A drone's two-blade folding propeller is held between a hub below and this plate above. Each blade turns on a shoulder screw, 8 mm in diameter, 40 mm from the rotor's axis, and at 3700 rpm it pulls outward with about 5 kN. The hub holds the lower end of the shoulder and the plate must hold the upper end with little play, so that each takes about half. The plate rests on the hub's centre block, 51 x 40 mm, where four M4 screws pass at 15 mm radius, 45 degrees off the line of the blades. It also presses down a 16 mm disc spring over each blade, and the screws have 13 mm heads. The propeller works in rain and spray. Six are needed per aircraft, 300 a year.

About 2.5 kN at each end, which comes and goes with every start and stop, calls for a strong flat link. I cut it by laser from 5 mm 7075.

The ends are 28 mm wide round the blade screws, which covers the springs and the screw heads. Beside an 8 mm hole the section is (28 - 8) x 5 = 100 mm², so the pull gives 25 N/mm². The shoulder bears on the hole with 2500 / (8 x 5) = 62 N/mm².

The middle widens to a 48 mm circle round the four M4 holes, and 12 mm radii blend it into the ends, so no sharp corner starts a crack. There is a 12 mm hole in the centre.

A laser-cut hole is too rough to hold a shoulder closely. The two 8 mm holes are therefore reamed, in the same jig that drills the M4 holes, so that their spacing matches the hub.

Bare 7075 pits in rain and spray, and a pit can start a crack. The plate is therefore anodised after reaming. The layer narrows the holes by about 0.01 mm, which the reamer must allow for, so that the finished holes are 8 H7 (8.000 to 8.015 mm). The model below draws them at their nominal 8 mm, and notes the reaming, the anodising and the fit.

The part in CadQuery (millimetres):

```python
"""Hub plate: 7075, anodised after reaming."""

import cadquery as cq

CLEAR = {3: 3.4, 4: 4.5, 5: 5.5, 6: 6.6, 8: 9}
HUB_D = 48
HUB_END_R = 14
HUB_BLEND = 12
HUB_BOLT_R = 15
HUB_PILOT = 12
BLADE_X = 40
HUB_PLATE_T = 5
SHOULDER_D = 8  # reamed; H7 after anodising

BLADE_SPOTS = [(-BLADE_X, 0), (BLADE_X, 0)]

hub = cq.Workplane("XY").circle(HUB_D / 2).extrude(HUB_PLATE_T)
arms = cq.Workplane("XY").slot2D(2 * (BLADE_X + HUB_END_R), 2 * HUB_END_R).extrude(HUB_PLATE_T)

# The corners where the arms meet the hub
hub_corners = cq.selectors.BoxSelector(
    (-HUB_D / 2, -HUB_D / 2, 0), (HUB_D / 2, HUB_D / 2, HUB_PLATE_T)
)

plate = hub.union(arms).edges("|Z").edges(hub_corners).fillet(HUB_BLEND)

plate = (
    plate.faces(">Z").workplane(origin=(0, 0, 0))
    .polarArray(HUB_BOLT_R, 45, 360, 4)
    .hole(CLEAR[4])
    .faces(">Z").workplane(origin=(0, 0, 0))
    .pushPoints(BLADE_SPOTS)
    .hole(SHOULDER_D)
    .faces(">Z").workplane(origin=(0, 0, 0))
    .hole(HUB_PILOT)
)

result = plate
```
